- Evens out the field round a meter's core magnet, so that equal steps of current give equal steps on a 90° scale.
- The magnet is a cylinder 10 mm across and 8 mm long, magnetised across its diameter. One piece sits over each pole: 60,000 a year.
- Angles count from the middle of the pole. The coil's side is 2.6 mm wide, runs at a radius of about 6.8 mm and swings 45° each way.
- The coil's former round it is 12.6 x 9.6 mm inside, with 1 mm corners, and may shift 0.25 mm sideways in a knock.
- A plastic leg fills the space from 70° onward on one side.
- -20 to 60 °C.

For an even scale the whole width of the coil's side has to stay over the shoe. Half its width is 11° at a radius of 6.8 mm, so the shoe must reach 56° each way.

I make it a curved plate of soft steel, DC01, 0.8 mm thick and as long as the magnet. Its arc covers 55° each way, and a straight end of 0.9 mm carries it to about 64°, short of the leg at 70°.

The inner radius is 5.05 mm, which leaves 0.05 mm for cement. The outer one is 5.85 mm. The closest place is the former's rounded corner, 0.41 mm from the shoe's edge, so a shift of 0.25 mm does not touch.

It is blanked from strip, formed over a mandrel and zinc-plated.

The model, in CadQuery:

```python
"""Pole shoe."""

from math import cos, radians, sin
import cadquery as cq

CEMENT = 0.05  # play on the radius of a cemented seat
MAGNET_D = 10
MAGNET_H = 8
SHOE_T, SHOE_ANGLE, SHOE_END = 0.8, 110, 0.9  # pole shoes even out the flux, which keeps the scale linear within 1%
SHOE_R = MAGNET_D / 2 + CEMENT


def polar(radius, angle):
    return radius * cos(radians(angle)), radius * sin(radians(angle))


# A piece of a ring, centred on -x, with a straight end on each side
outer = SHOE_R + SHOE_T
start, stop = 180 - SHOE_ANGLE / 2, 180 + SHOE_ANGLE / 2

shoe = (
    cq.Workplane("XY")
    .moveTo(*polar(SHOE_R, start))
    .threePointArc((-SHOE_R, 0), polar(SHOE_R, stop))
    .polarLine(SHOE_END, stop + 90)
    .polarLine(SHOE_T, stop)
    .polarLine(SHOE_END, stop - 90)
    .threePointArc((-outer, 0), polar(outer, start))
    .polarLine(SHOE_END, start - 90)
    .polarLine(SHOE_T, start + 180)
    .close()
    .extrude(MAGNET_H / 2, both=True)
)

result = shoe
```
